- Carries one idler wheel under the iron frame of a hand-cranked kitchen machine, and stops it from sliding off.
- Datum: the frame's flat underside, on the wheel's axis.
- The frame is solid iron for 20 mm above the datum and at least 7 mm round the axis; its hole is made to suit.
- The wheel's hub is 16 mm across and 10.7 mm long, with an 8 mm reamed bore. It needs about 0.3 mm of end play.
- The teeth are 48 mm from the axis and must not wobble by more than 0.4 mm.
- Side load 62 N, 4.5 mm below the datum, with a tilting moment of 0.9 N m and 18 N away from the frame.
- Splashed with juice, oiled by hand; 4,000 a year.

A headed stud pressed into the frame needs no nut and can't work loose by unscrewing. I turn it from C45 bar and blacken it.

The running part is 7.94 mm in diameter. Its 0.06 mm of play over a 10.7 mm hub lets the teeth wobble 0.06 / 10.7 × 48 = 0.27 mm; the 0.1 mm I would give a long bearing would let them move 0.45 mm.

The seat steps down to 6 mm, so the shoulder stops on the frame and fixes the running length at 11 mm, which gives the end play without measuring. The seat is 11 mm long and knurled to bite into the iron. It is the weakest section: 1.2 N m / 21 mm³ = 57 MPa, well within the steel. The head, 14 mm across and 2.5 mm thick, takes the downward push.

The model, in OpenSCAD:

```openscad
// Wheel stud, head down: z = 0 is the head's outer face, and the frame's underside lies at z = BEAM_Z.

$fn = 96;

PIVOT_PLAY = 0.06;
TIGHT = 0.012;  // on a seat in a reamed bore; its knurl stands about 0.1 higher and bites in
EDGE = 0.4;  // chamfer on turned pieces
LOWER_WHEEL_BORE = 8;
STUD_SEAT_D = 6;
STUD_SEAT_L = 11;
BEAM_Z = 13.5;
STUD_HEAD_D = 14;
STUD_HEAD_H = 2.5;

head_r = STUD_HEAD_D / 2;
pivot_r = (LOWER_WHEEL_BORE - PIVOT_PLAY) / 2;
seat_r = (STUD_SEAT_D + TIGHT) / 2;
top_z = BEAM_Z + STUD_SEAT_L;

rotate_extrude()
    polygon([
        [0, 0],
        [head_r - EDGE, 0],
        [head_r, EDGE],
        [head_r, STUD_HEAD_H],
        [pivot_r, STUD_HEAD_H],
        [pivot_r, BEAM_Z],
        [seat_r, BEAM_Z],
        [seat_r, top_z - EDGE],
        [seat_r - EDGE, top_z],
        [0, top_z]
    ]);
```
